- Upright axle of a clock's balance, turning to and fro at 1.5 Hz, 210° each way.
- Heights are from the top of the lower plate.
- Bearings: two hardened hollow cones of 90° with bottoms rounded to 0.08 mm. The lower bottom is at 0.2; the upper is adjustable around 13.33.
- Hairspring collet: slit, so that it springs open; bore 1.5, from 1.05 to 2.55. It must turn on the staff under a tool but hold by itself.
- Balance wheel: bore 1.6, from 4 to 5, fitted from below.
- Roller: bore 1.4, from 10.5 to 12.1, fitted from above.
- Between 9.3 and 10.1 the escapement's lever sweeps to within 1.04 mm of the axis.
- Friction at the bearings directly costs swing and timekeeping.
- No regular oiling; dry rooms.
- Yearly need: 1,500.

Least friction means contact close to the axis. Both ends are therefore cones rounded to 0.06 mm, a little sharper than the 0.08 mm cups. The lower one carries the weight and turns on the bottom of its cup. The upper one has the end shake above it and can lean on its cup's flank, but only with its rounding, 0.04 mm from the staff's axis. At about 65° the cones themselves stay clear of the cups' 90° flanks. The staff is 13.1 mm long, leaving 0.03 mm of end shake.

Such fine points need hard steel. The staff is turned from C45 from each end and hardened. The three seats are then ground and the points polished.

The seats are 1.52, 1.62 and 1.42 mm, each 0.02 mm over its bore. They grow toward the middle from each end, so collet and wheel slide on from below and the roller from above. A 2.6 mm shoulder stops the wheel at 5 mm. From 7.6 mm up the staff slims to 1.7 mm, which lets the lever pass with 0.19 mm to spare and still leaves a shoulder for the roller.

The model, in CadQuery:

```python
"""Balance staff. Both points are rounded and polished after hardening."""

from math import cos, radians, sin
import cadquery as cq

grip = 0.02
arbor_d = 1.6
escape_leaves = (6.9, 10.5)
balance_level = 4
balance_t = 1
staff_points = (0.2, 13.3)
staff_tip = 0.06  # radius of the rounded points


def polar(radius, angle, centre=(0, 0)):
    return (centre[0] + radius * cos(radians(angle)), centre[1] + radius * sin(radians(angle)))


def stepped(start, *steps):
    """The outside of a shaft from steps of (diameter, up to)."""
    corners = []
    for d, end in steps:
        corners += [(d / 2, start), (d / 2, end)]
        start = end
    return corners


roller_level = escape_leaves[1]
roller_bore = 1.4
collet_bore = 1.5
point_length = 1.1
point_flank = polar(staff_tip, -33, (0, staff_tip))  # where the rounding meets the cone
point_middle = polar(staff_tip, -61.5, (0, staff_tip))  # halfway along the rounding

staff = (
    cq.Workplane("XZ")
    .moveTo(0, staff_points[0])
    .threePointArc((point_middle[0], staff_points[0] + point_middle[1]),
                   (point_flank[0], staff_points[0] + point_flank[1]))
    .polyline([*stepped(staff_points[0] + point_length, (collet_bore + grip, balance_level - 0.2), (arbor_d + grip, balance_level + balance_t), (2.6, 7.6), (1.7, roller_level),
                        (roller_bore + grip, staff_points[1] - point_length)),
               (point_flank[0], staff_points[1] - point_flank[1])], includeCurrent=True)
    .threePointArc((point_middle[0], staff_points[1] - point_middle[1]), (0, staff_points[1]))
    .close()
    .revolve(360, (0, 0, 0), (0, 1, 0))
)

result = staff
```
